- Joins a removable outer arm to its elbow shaft, and covers the gap between the two arms.
- Datum: end face of the fixed bearing ring, 58 in diameter; z runs toward the outer arm.
- Shaft: a neck of 23.5, then a flange 40 in diameter from z 11.5 to 16.5.
- The outer arm's hub lies on that flange. It has an outside thread M46 x 1.5 from z 16.5 to 24.5, where the arm's flank begins.
- A pilot and a pin between shaft and hub centre the arm and carry its torque.
- Left to hold: what tries to tip hub from flange, 7.6 N m when a hand leans on the arm's tip and 14 N m when one pushes it aside.
- It turns with the shaft, so it mustn't rub on the ring.
- It can go on over the neck before the shaft is built in.
- Wiped with disinfectant; 50 a year.

Torque and centring are taken care of, so what is missing is a pull along the axis. A union nut gives that: a lip behind the shaft's flange, and a thread on the hub.

The bore is 26, which passes the neck and leaves a 7 mm ring to pull on the 40 mm flange. The thread catches the hub over 7.5 mm, five turns. At a pull of 14 N m / 20 mm = 700 N the hub would just tip over the flange's edge. To keep the joint shut all round, the lever is only an eighth of the flange's diameter: 14 N m / 5 mm = 2800 N, still little for an M46 with a 6 mm wall round it.

The lip is 11 thick because the gap between ring and flange has to be covered, not for strength. At 23.5 long the collar leaves 0.5 to the ring and 0.5 to the arm. Its outside matches the ring's 58 and is plain but for four holes, with 1 mm chamfers, so it wipes clean. The holes are there to tighten it: with thread and lip greased, at a friction of 0.15, the pull takes about 2800 N x 6.6 mm = 18 N m, and a hand on a smooth 58 gives perhaps 5. A hook spanner gives the 18 N m with 90 N at 200 mm, while the other hand holds the outer arm. The four radial holes for its 5 mm pin are 5.2 in diameter, 6 deep and 5.5 from the lip's end face, which leaves 2.9 of the lip on each side; they are swabbed out when the arm is wiped. It is turned from 6061, with a relief behind the thread.

CAD program (CadQuery, mm):

```python
"""Collar. A union nut that draws the outer arm onto the shaft's flange and drive pin. z = 0 is the lip's end face, 0.5 from the bearing ring's."""

import cadquery as cq

COLLAR_D = 58
COLLAR_LIP = 11
COLLAR_L = 23.5
COUPLING_THREAD = 46
RELIEF_D, RELIEF_END = COUPLING_THREAD + 0.6, COLLAR_LIP + 4
SPANNER_HOLES, SPANNER_HOLE_D, SPANNER_HOLE_DEPTH = 4, 5.2, 6  # for the 5 mm pin of a hook spanner


collar = (
    cq.Workplane("XZ")
    .polyline([
        (26 / 2, 0),
        (COLLAR_D / 2, 0),
        (COLLAR_D / 2, COLLAR_L),
        (COUPLING_THREAD / 2, COLLAR_L),
        (COUPLING_THREAD / 2, RELIEF_END),
        (RELIEF_D / 2, RELIEF_END),
        (RELIEF_D / 2, COLLAR_LIP),
        (26 / 2, COLLAR_LIP),
    ])
    .close()
    .revolve(360, (0, 0, 0), (0, 1, 0))
    .edges(cq.selectors.RadiusNthSelector(-1))
    .chamfer(1)
)

# half of each cylinder lies outside the collar
spanner_hole = cq.Workplane("YZ").circle(SPANNER_HOLE_D / 2).extrude(SPANNER_HOLE_DEPTH, both=True).val()
spanner_holes = (
    cq.Workplane("XY", origin=(0, 0, COLLAR_LIP / 2))
    .polarArray(COLLAR_D / 2, 0, 360, SPANNER_HOLES)
    .eachpoint(lambda loc: spanner_hole.moved(loc))
)

result = collar.cut(spanner_holes)
```
